Each ear of our toy robot turns on a peg, and the outer end of that peg is an ugly pattern of mould openings. I need a silver trim piece that hides it and looks like a big slotted screw head.

It sits in a round recess in the ear, 19.15 mm across and 1.0 mm deep. The openings reach 6.6 mm from the centre of the recess floor; outside that the floor is flat ABS. Nothing limits the height above the ear, but children will pick at the edge with their nails, and it must not come off. It carries no other load. It is used indoors and handled a lot. There are two per robot, so 200,000 a year.

Nothing loads this piece except fingernails, so looks and bonding decide it. It is moulded in ABS, the ear's own plastic, so one adhesive suits both. Silver paint gives the metal look.

At 19.0 mm across it fills the recess with 0.075 mm of gap all round at the floor, and 0.125 mm at the top of its edge, which tapers for release. The edge is 1 mm high, level with the ear, so a nail finds no step. A flat ring, 2 mm wide, starts 7.5 mm from the centre. It lands on solid floor outside the openings and takes the glue.

Above the edge the disc slopes in to a low dome, 3.5 mm high. The underside is hollowed by up to 1.6 mm, which keeps the wall near 2 mm and avoids sink marks that paint would show up.

The slot is 1.1 mm wide at its floor and 0.8 mm deep, with sloping sides for release. It leaves 1.1 mm of plastic beneath.

CAD program (build123d, mm):

```python
"""Ear disc. A domed imitation screw head, along z."""

from math import acos, copysign, cos, radians, tan
from build123d import *

DRAFT, RIB_DRAFT = 1.0, 0.6
DISC_D = 19


def lean(height, angle=DRAFT):
    return abs(height) * tan(radians(angle))


def level(axis, h):
    """The sketch plane square to an axis: (y, z) along x, (x, z) along y, (x, y) along z."""
    return {"x": Plane.YZ.offset(h), "y": Plane.XZ.offset(-h), "z": Plane.XY.offset(h)}[axis]


def rect(u0, u1, v0, v1, r=0):
    return [(u0, v0, r), (u1, v0, r), (u1, v1, r), (u0, v1, r)]


def outline(corners, inset=0):
    """A polygon of (u, v, corner radius), drawn in by inset."""
    points = [Vector(u, v) for u, v, _ in corners]
    turn = copysign(1, sum(a.cross(b).Z for a, b in zip(points, points[1:] + points[:1])))
    bends = []
    for k, (point, (_, _, r)) in enumerate(zip(points, corners)):
        a, b = (point - points[k - 1]).normalized(), (points[(k + 1) % len(points)] - point).normalized()
        point += Vector(-a.Y - b.Y, a.X + b.X) * (turn * inset / (1 + a.dot(b)))
        r = r and max(r - inset * copysign(1, turn * a.cross(b).Z), 0.3)
        half = acos(a.dot(b)) / 2
        bends.append((point - a * r * tan(half), r and point + (b - a).normalized() * r * (1 / cos(half) - 1), point + b * r * tan(half)))
    edges = []
    for (start, middle, end), following in zip(bends, bends[1:] + bends[:1]):
        if start != end:
            edges.append(Edge.make_three_point_arc(start, middle, end))
        edges.append(Edge.make_line(end, following[0]))
    return Face(Wire(edges))


def lofted(axis, sections, ruled=True):
    """A solid through (height, flat face) sections."""
    return Solid.make_loft([level(axis, h) * face.outer_wire() for h, face in sections], ruled)


def prism(corners, axis, *steps):
    """An outline carried along an axis through (height, inset) steps."""
    return lofted(axis, [(h, outline(corners, inset)) for h, inset in steps])


def rib(corners, axis, root, tip, angle=RIB_DRAFT):
    """An outline that has its size at the tip and thickens toward the root."""
    return prism(corners, axis, (root, -lean(tip - root, angle)), (tip, 0))


def turned(profile, axis="z", at=(0, 0)):
    """A profile of (radius, height, corner radius) revolved about an axis."""
    origin, way = level(axis, 0).from_local_coords(at), Vector(*(float(axis == k) for k in "xyz"))
    across = Vector(0, 0, 1) if axis != "z" else Vector(1, 0, 0)
    return Solid.revolve(Plane(origin, across, across.cross(way)) * outline([(*p, 0)[:3] for p in profile]), 360, Axis(origin, way))


def cut(*shapes):
    add(shapes, mode=Mode.SUBTRACT)


r = DISC_D / 2
with BuildPart() as part:
    add(turned([(0, 1.6), (5, 1.3), (r - 2, 0), (r, 0), (r - 0.05, 1), (r - 2.3, 2.2), (r - 2.4, 2.6), (3.6, 3.5, 14), (0, 3.5)]))
    cut(rib(rect(2.8 - r, r - 2.8, -0.55, 0.55), "z", 4, 2.7, 5))

result = part.part
```
